A quadcopter's electronics need a hood that guides cooling air from nose to tail and lets satellite signals in; 1,000 are wanted a year, for dry weather and sun. From the top of the base plate, with the nose toward -y, the contents are a satellite receiver 25 mm square reaching z = 46 at y = -53, circuit boards up to 41 mm wide and 52 mm long at the middle with leads up to z = 40, and a video transmitter 26 mm square reaching z = 28 at y = 57. The plate's tail narrows from 29 mm wide at y = 99 to 19 mm at its end at y = 136. M3 screws come up through the plate at (±30.5, ±6.5) and (0, 121), arm covers 19 mm wide and 18.5 mm high leave along the four diagonals, an intake grille seats on the nose along a curve through y, z = (-82.5, 0), (-85.8, 30) and (-94.8, 58), and propellers sweep circles of 89 mm radius about (±111, ±111) above z = 30.

I choose ASA, which stands sunlight and is clear to radio, and mould it with 1.2 mm walls and 1.5° of draft on the main body.

The propellers decide the plan. Their circles come within 22 mm of the centreline near nose and tail, so the body is about 17 mm to each side at the nose and 24.5 mm at the middle, where the boards need it. The roof peaks at 70 mm behind the tall intake and falls toward the tail, still clear of the transmitter.

Low shoulders between front and rear arms reach out over the four side screws. Five tapered bosses take M3 inserts from below, so no screw shows on top. The arm openings are 20.4 mm wide at the rim and leave 0.25 mm over the covers; their sides lean 3°, so that the mould can shut there. Two vents in the tail's flanks let the air out past the transmitter, and these need slides.

The model, in build123d:

```python
"""Canopy."""

import functools
import math
from build123d import *

ARM_ANGLES = (-45, -135, 135, 45)       # front left, front right, rear right, rear left
DRAFT, FINE_DRAFT = 1, 0.6
SHUT_DRAFT = 3                          # of open ends and notches, beside which the mould's halves shut on each other
INSERT_HOLE = 4
COVER_W = 19
SHOULDER_X = 38
CANOPY_SCREWS = [(x, y) for x in (-30.5, 30.5) for y in (-6.5, 6.5)] + [(0, 121)]
CANOPY_WALL, CANOPY_DRAFT, CROWN = 1.2, 1.5, 0.05
CANOPY_ROWS = [  # y, half width at the rim, height, shoulder radius
    (-104, 17.3, 44, 2), (-88, 17.8, 60, 2.5), (-72, 19, 67.5, 3.5), (-56, 20.5, 70, 5), (-40, 22, 68.5, 7),
    (-24, 23.5, 63.5, 9), (-8, 24.5, 56, 10), (8, 24.5, 48, 10), (24, 23.5, 42, 10), (40, 22, 38, 9),
    (56, 20.5, 35, 8), (72, 19.5, 32.5, 7), (88, 18, 29.5, 6), (104, 16, 24.5, 5), (120, 14, 18, 4),
    (136, 12, 11, 3.5), (152, 10, 3.5, 3), (168, 8.5, -4, 3)]
NOSE = [(-84, 0), (-87, 30), (-96, 58)]         # arc of the intake face: y, z
TAIL_RIM = [(100, 0), (128, -3.5), (148, -10)]     # the rim droops beside and behind the plate's narrow tail
TAIL_END = (150, 10)
SHOULDER_HALF, SHOULDER_H, SHOULDER_ROOF, SHOULDER_LEAN = 17, 21, 38, 14
SHOULDER_EDGE, SHOULDER_BLEND = 2.5, 6
TAIL_VENT = [(105, 2), (132, -1), (131, 7), (104, 16)]
ARM_GATE_W, ARM_GATE_PLAY = 20.4, 0.25  # openings for the arm covers: width at the rim, room over the hump
CANOPY_BOSS_D = 7
GRILLE_FACE = 1.2
COVER_ROOT = 32
HUMP_H = 18.5
HUMP_EDGE = 5
LOW = (Align.CENTER, Align.CENTER, Align.MIN)
sin, cos, tan = (lambda a, f=f: f(math.radians(a)) for f in (math.sin, math.cos, math.tan))


def across(y):
    """The plane at y with x across and z up; its normal points forward."""
    return Plane.XZ.offset(-y)


def polar(radius, angle):
    return radius * cos(angle), radius * sin(angle)


def both_sides(points):
    return [*points, *((-x, y) for x, y in reversed(points))]


def post(plane, spots, diameter, length, draft=FINE_DRAFT):
    """Round posts that stand on a plane at the given spots; a negative length goes the other way, a negative draft widens."""
    far = diameter / 2 - abs(length) * tan(draft)
    with BuildPart() as posts:
        with Locations(plane):
            with Locations(*spots):
                turn = (0, 0, 0) if length > 0 else (180, 0, 0)
                if draft:
                    Cone(diameter / 2, far, abs(length), rotation=turn, align=LOW)
                else:
                    Cylinder(diameter / 2, abs(length), rotation=turn, align=LOW)
    return posts.part


def cover_section(x, height, edge, inset, low, width=COVER_W, draft=DRAFT):
    half = width / 2 - inset
    with BuildSketch(Plane.YZ.offset(x)) as section:
        Polygon(*both_sides([(half - low * tan(draft), low), (half - height * tan(draft), height - inset)]), align=None)
        fillet(section.vertices().group_by(Axis.Y)[-1], edge - inset)
    return section.sketch


def hull_section(y, half, height, radius, low):
    side = lambda z: half - z * tan(CANOPY_DRAFT)
    eave = height - CROWN * half
    with BuildSketch(across(y)) as section:
        with BuildLine():
            Polyline((side(eave), eave), (side(low), low), (-side(low), low), (-side(eave), eave))
            ThreePointArc((-side(eave), eave), (0, height), (side(eave), eave))
        make_face()
        fillet(section.vertices().group_by(Axis.Y)[-1], radius)
    return section.sketch


@functools.cache
def hull(inset=0.0):
    """The humped body, run out past nose, tail and rim; with an inset, the room inside it."""
    sections = []
    for k, (y, half, height, radius) in enumerate(CANOPY_ROWS):
        before, after = CANOPY_ROWS[max(k - 1, 0)], CANOPY_ROWS[min(k + 1, len(CANOPY_ROWS) - 1)]
        steep = math.hypot(1, (after[2] - before[2]) / (after[0] - before[0]))
        sections.append(hull_section(y, half - inset, height - inset * steep, max(radius - inset, 1), -14 - inset))
    with BuildPart() as body:
        loft(sections)
    return body.part


def shoulders(inset=0.0):
    """The wedge on each side between the front and the rear arm."""
    def plan(z):
        x = SHOULDER_X - inset - z * tan(2 * CANOPY_DRAFT)
        diagonal = SHOULDER_X + SHOULDER_HALF - (inset / cos(SHOULDER_LEAN) + z * tan(SHOULDER_LEAN)) * math.sqrt(2)
        with BuildSketch(Plane.XY.offset(z)) as section:
            Polygon(*both_sides([(12, 12 - diagonal), (x, x - diagonal), (x, diagonal - x), (12, diagonal - 12)]), align=None)
        return section.sketch
    eave = Vector(SHOULDER_X - 1, 0, SHOULDER_H - inset / cos(SHOULDER_ROOF))
    with BuildPart() as wedge:
        loft([plan(-8 - inset), plan(38 - inset)], ruled=True)
        for i in (-1, 1):
            split(bisect_by=Plane((i * eave.X, 0, eave.Z), z_dir=(i * sin(SHOULDER_ROOF), 0, cos(SHOULDER_ROOF))), keep=Keep.BOTTOM)
        fillet([e for e in wedge.edges() if abs(e.center().X) > 20 and e.center().Z > 0], SHOULDER_EDGE - inset)
    return wedge.part


@functools.cache
def canopy_body(inset=0.0):
    with BuildPart() as body:
        add(hull(inset))
        add(shoulders(inset))
        if not inset:
            fillet([e for e in body.edges(Select.NEW) if e.center().Z > 0], SHOULDER_BLEND)
    return body.part


def nose_block(back=0.0, seam=False):
    """All that lies ahead of the hollow intake face, or of that face moved back. The seam to the canopy runs out straight at its foot, so that it leans all the way."""
    arc = [Vector(y + back, z) for y, z in NOSE]
    if seam:
        hollow = Edge.make_three_point_arc(*arc)
        arc[0] = hollow.arc_center + polar(hollow.radius, SHUT_DRAFT)
    heel = arc[0] + polar(30, SHUT_DRAFT - 90)
    with BuildPart() as block:
        with BuildSketch(Plane.YZ):
            with BuildLine():
                ThreePointArc(*arc)
                Polyline(arc[-1], (-125, arc[-1].Y + 40), (-125, heel.Y), heel, arc[0])
            make_face()
        extrude(amount=60, both=True)
    return block.part


def under_rim():
    """All that lies under the canopy's rim and behind its tail."""
    with BuildPart() as block:
        with BuildSketch(Plane.YZ):
            with BuildLine():
                ThreePointArc(*TAIL_RIM)
                Polyline(TAIL_RIM[-1], TAIL_END, (190, TAIL_END[1]), (190, -35), (-125, -35), (-125, 0), TAIL_RIM[0])
            make_face()
        extrude(amount=60, both=True)
    return block.part


def arm_gates():
    """The four openings that trap the roots of the arm covers."""
    with BuildPart() as gates:
        for angle in ARM_ANGLES:
            extrude(Rot(0, 0, angle) * cover_section(COVER_ROOT - 8, HUMP_H + ARM_GATE_PLAY, HUMP_EDGE + ARM_GATE_PLAY, 0, -14, ARM_GATE_W, SHUT_DRAFT), amount=70, dir=(*polar(1, angle), 0))
    return gates.part


def tail_vent(side):
    with BuildPart() as vent:
        with BuildSketch(Plane.YZ.offset(side * 5)) as window:
            Polygon(*TAIL_VENT, align=None)
            fillet(window.vertices(), 1)
        extrude(amount=side * 60)
    return vent.part


@functools.cache
def canopy_room():
    """The hollow under the skin, with the five screw bosses standing in it."""
    with BuildPart() as room:
        add(canopy_body(CANOPY_WALL))
        for spots, height in ((CANOPY_SCREWS[:4], 32), (CANOPY_SCREWS[4:], 24)):
            with BuildPart(mode=Mode.SUBTRACT):
                add(post(Plane.XY, spots, CANOPY_BOSS_D, height, -FINE_DRAFT))
                add(post(Plane.XY, spots, INSERT_HOLE, 6, 0), mode=Mode.SUBTRACT)
                add(post(Plane.XY, spots, INSERT_HOLE - 0.4, height), mode=Mode.SUBTRACT)
    return room.part


@functools.cache
def make_canopy():
    with BuildPart() as canopy:
        add(canopy_body())
        add(canopy_room(), mode=Mode.SUBTRACT)
        for opening in (under_rim(), nose_block(GRILLE_FACE, seam=True), arm_gates(), tail_vent(1), tail_vent(-1)):
            add(opening, mode=Mode.SUBTRACT)
    return canopy.part


result = make_canopy()
```
